Between the air duct and the end cap of an ionizing bar is a 35 mm bay, which needs a front cover that continues the bar's nose: a half round of 11.5 mm radius whose sides run back to a seam 13.5 mm behind the tip. In the cold the bay closes by up to 0.4 mm.

The cover holds onto two housing lips, 1.3 mm thick with a 14 mm gap, which start at the seam but are missing for the first 11.5 mm from the cap. Screw ports in the housing leave 1.75 mm of depth behind the lips. An air tube of 9.8 mm diameter, but up to 13 mm within 11.4 mm of the cap, runs through the bay, 11.5 mm behind the tip. Round it, a sleeve on the cap reaches 8 mm in, with corners at 9.3 mm radius. The cover carries no air pressure. The neighbouring duct is white PBT-GF30 V0, and 6,000 covers are needed a year.

This is a cover, so it is a thin shell that slides onto the lips. I mould it in the duct's white PBT-GF30 V0, so that colour and surface match.

The wall is 2 mm. That leaves an inside radius of 9.5 mm, which clears the sleeve's corners by about 0.2 mm. The shell is 34.4 mm long at the seam and 34.1 mm at the nose, so at least 0.6 mm of play remains for the 0.4 mm that the bay loses in the cold.

Two pairs of ribs carry hooks that reach 1 mm behind each lip. The first pair stands 13 mm from the cap end, just past the point where the lips begin; the second stands 4 mm from the duct. The ribs leave a gap of 10.8 mm for the 9.8 mm tube. They taper by 1° a side, to leave the mould. The hooks are undercut, so a slide on each side of the mould forms the gaps for the lips.

CAD program (CadQuery, mm):

```python
"""Rail end: covers the bay between the duct (the rail) and the end cap.

x runs back from the nose's tip; y = 0 is the middle of the bay, with the cap at -y and the duct at +y.
"""

import math
import cadquery as cq

THICK = 23
SEAM = 13.5
NOSE = THICK / 2
PITCH, NEEDLES = 60, 8
DRAFT, LEAST_DRAFT = 1, 0.6
SLOPE = math.tan(math.radians(DRAFT))
HOUSING_L = 550
WEB_X = 20
LIP_T, LIP_Z = 1.3, 7  # lips that the rails slide onto
RELIEF_L = 11.5
RAIL_L, RAIL_WALL = NEEDLES / 2 * PITCH, 2
END_L, END_PLAY = HOUSING_L / 2 - RAIL_L, 0.6  # the housing shrinks more than the rails in the cold
DIMPLE_D = 3.5
LID_W = 20.4
WELD_LAND = 2.2
TROUGH_X = WEB_X - 0.3
HOOK_X, HOOK_T, HOOK_Z = SEAM + LIP_T + 0.3, 1.2, LID_W / 2 - WELD_LAND  # as on the duct's lid; the hooks reach 1 mm behind the lips
SPIGOT_BORE = 10


def nose_section(radius, centre=NOSE, back=SEAM):
    """A half round about x = centre, whose sides run on to x = back."""
    return (
        cq.Workplane("XZ")
        .moveTo(centre, radius)
        .threePointArc((centre - radius, 0), (centre, -radius))
        .lineTo(back, -radius)
        .lineTo(back, radius)
        .close()
    )


post = SPIGOT_BORE / 2 + 0.4
end = nose_section(NOSE).extrude(END_L / 2, both=True)
end = end.cut(nose_section(NOSE - RAIL_WALL).extrude(END_L / 2, both=True))

# ribs with hooks
ribs = (
    cq.Workplane("XZ")
    .polyline([(2.8, post), (HOOK_X + HOOK_T, post + 0.2), (HOOK_X + HOOK_T, HOOK_Z), (HOOK_X, HOOK_Z), (HOOK_X, LIP_Z - 0.2),
               (SEAM, LIP_Z - 0.2), (SEAM, NOSE - 1), (8, NOSE - 1.5)])
    .close()
    .extrude(END_L / 2, both=True)
    .mirror("XY", union=True)
)
rib_slabs = (
    cq.Workplane("YZ")
    .pushPoints([(RELIEF_L + 1.5 - END_L / 2, 0), (END_L / 2 - 4, 0)])
    .rect(2.2, THICK)
    .extrude(TROUGH_X, taper=DRAFT)
)
end = end.union(ribs.intersect(rib_slabs))

drafted_ends = (
    cq.Workplane("ZY", origin=(2 * SEAM, 0, 0))
    .rect(2 * THICK, END_L - END_PLAY + SEAM * SLOPE)
    .extrude(2 * SEAM, taper=LEAST_DRAFT)
)
end = end.intersect(drafted_ends)
end = end.cut(cq.Workplane("YZ").circle(DIMPLE_D / 2).extrude(0.5))

result = end
```
